After a stop, the user lets air into our vacuum pump by hand. It has to enter slowly, at roughly 0.1 l/s of room air, and the way should be fully open within two turns. Closed, the same part must seal against high vacuum and stay put by itself.

The port is a G1/8 thread (9.73 mm, pitch 0.907) through an 11 mm wall. It starts from a flat face at the floor of a round pocket 21 mm across. The seal is a 10 x 2 mm O-ring pressed on that face; it wants 20 to 28% of squeeze, however hard the user tightens. The wall gets warm when the inlet flange is baked at 100 C. Fingers are the only tool. Quantity: 2,000 a year, one per pump.

One moulding can be valve, seal carrier and handle. PPS-GF40 stays stiff when the wall is warm and takes up hardly any water.

- **Seal:** a groove 1.5 mm deep under the head squeezes the 2 mm ring by 25%. The head's rim then lands on the face, so harder turning adds nothing. The ring's friction holds the knob.
- **Air path:** the stem is hollow, and a 0.8 mm cross hole leads into it 1 mm below the head. At about 0.2 l/s per mm² it passes 0.5 x 0.2 = 0.1 l/s. It is drilled after moulding.
- **Opening:** the ring lifts clear after 0.5 / 0.907 = 0.55 turn. The whole hole has left the thread after 1.4 / 0.907 = 1.5 turns, with 5.6 mm of the 7 mm stem still in the port.
- **Head:** 20 mm across, to enter the 21 mm pocket, and 9 mm high with 36 flutes for the fingers.

The model, in OpenSCAD:

```openscad
// Vent knob.

$fn = 96;

G18 = 9.73;
G18_L = 7;
PLUG_GROOVE = 1.5;
KNOB_R = 10;
KNOB_H = 9;
KNOB_FLUTES = 36;
BLEED_D = 0.8;  // the cross hole in the knob's stem limits the rate of venting
BLEED_Z = -1;
eps = 0.01;

// A cored G1/8 stem, and the O-ring's groove under a head of radius r and height h
function plug_stem(r, h) = [
    [r - 0.8, h], [r - 0.15, h - 0.7], [r, 0], [7.6, 0],
    [7.5, PLUG_GROOVE], [G18 / 2, PLUG_GROOVE],
    [G18 / 2, -G18_L + 0.7], [G18 / 2 - 0.7, -G18_L],
    [2.6, -G18_L], [2.3, h - 4], [0, h - 4]
];

module knob_moulding() {
    difference() {
        rotate_extrude($fn = 4 * KNOB_FLUTES)
            polygon(concat(
                [[0, KNOB_H - 2.5], [2.5, KNOB_H - 1.5], [6, KNOB_H - 1.5], [6.5, KNOB_H]],
                plug_stem(KNOB_R, KNOB_H)
            ));
        for (i = [0 : KNOB_FLUTES - 1])
            rotate([0, 0, (i + 0.5) * 360 / KNOB_FLUTES])
                translate([KNOB_R, 0, -eps])
                    cylinder(h = KNOB_H + eps, r1 = 0.45, r2 = 0.65, $fn = 48);
    }
}

difference() {
    knob_moulding();
    translate([G18 / 2 + eps, 0, BLEED_Z])
        rotate([0, -90, 0])
            cylinder(h = G18 / 2 + eps, d = BLEED_D);
}
```
